- Job: vented front of a lockable 2U storage cover; carries every other piece. 50,000 a year.
- Datum: centre of the front face; x right, y up, depth backwards.
- Nine M3 weld studs, 6.5 mm flanges, on the back at (−214.5, ±25), (−171, ±21), (−119, 0), (171, ±21), (214.5, 11), (214.5, −25).
- Lock at (−146.7, 0): 12 mm barrel, flats 10.7 mm apart above and below, 16 mm head. Badge, 18 mm square, at (−119, 0).
- Trim frame, 58.4 × 15.5 mm, centred at (0, 1.1): four 2.9 mm pegs at (±27.25, 5.45) and (±27.25, −3.25) pass through vents and are staked behind.
- A finger pushes a 60 mm high bar from x = −188.5 to −182.5. Lights at x = ±195 to ±205, y within ±25, must show.
- End trays start at depth 8.
- Push: 100 N mid-face, supported at x = ±216; no set, under 6 mm bending.
- Middle third half open; holes may thin out outwards.
- Room: 88.1 mm high, 450 mm long.
- Tools: 200 punches after forming; die tips 16 degrees.

The face must be half air in its middle third and still span 430 mm under 100 N, so it is a folded sheet: steel of S355 strength, 1.2 mm, stamped and painted.

- **Vents** of 6.1 × 3.1 mm at 7.4 × 4.35 mm open 56%. Their webs are at least 1.25 mm, just over the sheet's thickness, which keeps them punchable.
- **Flanges** 11 mm deep above and 16 mm below stiffen the span. The lower one leans in 16 degrees, as far as the die tips.
- **Punches:** holes near bends are pierced after folding: 77 in the top flange, 49 in the bottom and 73 in the face's outer rows make 199. That is why the bottom rows stop short.
- **Ends:** the walls there are 7 mm deep and stop in front of the trays.
- **Windows** of 27.3 × 73 mm show the lights, and leave the finger 20.8 mm beside the bar.
- **Lock hole:** 12.2 mm with flats 10.9 mm apart, so the barrel cannot turn.

The part in build123d (millimetres):

```python
"""Shell."""

from math import cos, radians, sin, tan
from build123d import *

LENGTH, HEIGHT, BEND_R, FLARE_R = 442, 87, 2.2, 6
SHEET = 1.2
DEPTH, TOP_DEPTH, BOTTOM_DEPTH = 7, 11, 16  # walls round the ends, and the two long flanges
SLOPE = 35  # the top flange leans out by this
TUCK = 16  # the bottom flange leans in only as far as the die can be tipped
FACE_HIGH, FACE_LOW = 35, 33  # edges of the pierced face, from the bezel's middle
END_HIGH = HEIGHT / 2 - DEPTH * tan(radians(TUCK))
FLARE, FLARE_HIGH_X, FLARE_LOW_X = 26, 190, 192  # the ends widen at this angle, up to these places
RISE = tan(radians(FLARE))
TOP_RIM = [(172.5, -TOP_DEPTH), (174.6, -12.2), (182.8, -DEPTH)]  # (x, z) where the trimmed edge steps
BOTTOM_RIM = [(163, -BOTTOM_DEPTH), (171, -DEPTH)]
WINDOW_IN, WINDOW_KNEE, WINDOW_OUT, WINDOW_HALF, WINDOW_R = 182, 194.5, 209.3, 36.5, 2.5
VENT_L, VENT_W, VENT_R, PITCH_X, PITCH_Y, FIELD_Y = 6.1, 3.1, 1.1, 7.4, 4.35, 1.1
TOP_FIELD_AT, BOTTOM_FIELD_AT = 6.4, 10.5  # middle of the two rows on each flange, from the face
FACE_VENTS = [
    "o...o.oooooooooooooooooooooooooooooooooo.o...o",
    ".o.ooo.ooooooooooooooooooooooooooooo.o.oo.oo.",
    "..o.ooooooooooooooooooooooooooooooooooooo.o...",
    ".o..ooooo.oooooooooooooooooooooooo.ooooo..oo.",
    "o..oooooooooooooooooooooooooooooooooooooooo..o",
    "....oo..oooooooooooooooooooooooooooooo.oo....",
    ".........oooooooooooooooooooooooooooooooo.o.o.",
    "o...o.....oooooooooooooooooooooooooo.oo.o.ooo",
    "o.........oooooooooooooooooooooooooooooooo....",
    "....o...o.ooooooooooooooooooooooooooo.oo.ooo.",
    "..oooo..ooooooooooooooooooooooooooooooooooo.oo",
    "..o.ooo.oooooooooooooooooooooooooooo.ooo.o...",
    ".oo..oooooooooooooooooooooooooooooooooooo.oo..",
    "o..ooo.ooo.ooooooooooooooooooooooo.ooo.ooo..o",
    "..oo.ooooo..oooooooooooooooooooooo..oooo..oo..",
]
TOP_VENTS = [
    "ooo.ooo.o.oooooooooooooooooooooooooo.o.ooo.ooo",
    ".o.o..ooooooooooooooooooooooooooooooooo..o.o.",
]
BOTTOM_VENTS = ["o" * 24, "o" * 25]  # the piercing die has no punches left for the rows' ends
LOCK_X = -146.7
LOCK_FIT = 0.2
LOCK_D = 12
LOCK_FLATS = 10.7


def both_sides(upper):
    """An outline from its upper half, anticlockwise."""
    upper = upper if upper[0][0] > upper[-1][0] else upper[::-1]
    return upper + [(x, -y) for x, y in reversed(upper)]


def both_ends(points):
    return points + [(-x, y) for x, y in reversed(points)]


def field(rows, middle):
    """Centres of staggered rows of vents."""
    return [((i - (len(row) - 1) / 2) * PITCH_X, middle + ((len(rows) - 1) / 2 - j) * PITCH_Y)
            for j, row in enumerate(rows) for i, mark in enumerate(row) if mark == "o"]


def window(end, outer=WINDOW_OUT):
    """Corners of the left (end = -1) or right (end = 1) window."""
    neck = WINDOW_HALF - (WINDOW_KNEE - WINDOW_IN) * RISE
    return both_sides([(end * outer, WINDOW_HALF), (end * WINDOW_KNEE, WINDOW_HALF), (end * WINDOW_IN, neck)])


FACE_FIELD = field(FACE_VENTS, FIELD_Y)
TOP_FIELD = field(TOP_VENTS, TOP_FIELD_AT)
BOTTOM_FIELD = field(BOTTOM_VENTS, BOTTOM_FIELD_AT)


def rounded(corners, radius):
    with BuildSketch() as shape:
        Polygon(*corners)
        fillet(shape.vertices(), radius)
    return shape.sketch


def double_d(diameter, flats):
    with BuildSketch() as shape:
        Circle(diameter / 2)
        Rectangle(diameter + 1, flats, mode=Mode.INTERSECT)
    return shape.sketch


def wall_plane(y, lean):
    """A wall that leaves the face at height y and leans up by lean; its own Y runs away from the face."""
    return Plane((0, y, 0), x_dir=(1, 0, 0), z_dir=(0, cos(radians(lean)), sin(radians(lean))))


TOP_PLANE, BOTTOM_PLANE = wall_plane(FACE_HIGH, SLOPE), wall_plane(-FACE_LOW, TUCK)


def shell_form():
    """The solid whose outside is also the shell's outside."""
    outline = both_ends([(FLARE_LOW_X - (HEIGHT / 2 - FACE_LOW) / RISE, -FACE_LOW), (FLARE_LOW_X, -HEIGHT / 2),
                         (LENGTH / 2, -HEIGHT / 2), (LENGTH / 2, END_HIGH + 1), (FLARE_HIGH_X + 1 / RISE, END_HIGH + 1),
                         (FLARE_HIGH_X - (END_HIGH - FACE_HIGH) / RISE, FACE_HIGH)])
    with BuildPart() as form:
        with BuildSketch():
            Polygon(*outline)
        extrude(amount=-1.5 * BOTTOM_DEPTH)
        draft([f for f in form.faces() if f.normal_at().Y > 0.5], Plane.XY, SLOPE)
        draft([f for f in form.faces() if f.normal_at().Y < -0.5 and abs(f.center().X) < 1], Plane.XY, -TUCK)
        split(bisect_by=wall_plane(END_HIGH, TUCK), keep=Keep.BOTTOM)
        bends = form.edges().filter_by_position(Axis.Z, -BOTTOM_DEPTH, 1)
        fillet([e for e in bends if -FACE_LOW < e.center().Y < 0 and abs(e.center().X) < WINDOW_IN], FLARE_R)
        fillet(form.edges().filter_by_position(Axis.Z, 1 - 1.5 * BOTTOM_DEPTH, 1), BEND_R)
    return form.part


def shell_skin():
    """The shell drawn and trimmed, without its holes."""
    with BuildPart() as skin:
        add(shell_form())
        offset(amount=-SHEET, openings=skin.faces().sort_by(Axis.Z)[0])
        for rim, reach in ((TOP_RIM, -HEIGHT), (BOTTOM_RIM, HEIGHT)):
            with BuildSketch(Plane.XZ):
                Polygon(*both_ends([*rim, (LENGTH, -DEPTH), (LENGTH, -2 * BOTTOM_DEPTH)]))
            extrude(amount=reach, mode=Mode.SUBTRACT)
    return skin.part


with BuildPart() as shell:
    add(shell_skin())
    with BuildSketch():
        for end in (-1, 1):
            add(rounded(window(end), WINDOW_R))
        with Locations((LOCK_X, 0)):
            add(double_d(LOCK_D + LOCK_FIT, LOCK_FLATS + LOCK_FIT))
    extrude(amount=-SHEET, mode=Mode.SUBTRACT)
    for plane, centres in ((TOP_PLANE, TOP_FIELD), (BOTTOM_PLANE, BOTTOM_FIELD), (Plane.XY, FACE_FIELD)):
        with BuildSketch(plane.offset(-1.5 * SHEET)):
            with Locations(*centres):
                RectangleRounded(VENT_L, VENT_W, VENT_R)
        extrude(amount=3 * SHEET, mode=Mode.SUBTRACT)

result = shell.part
```
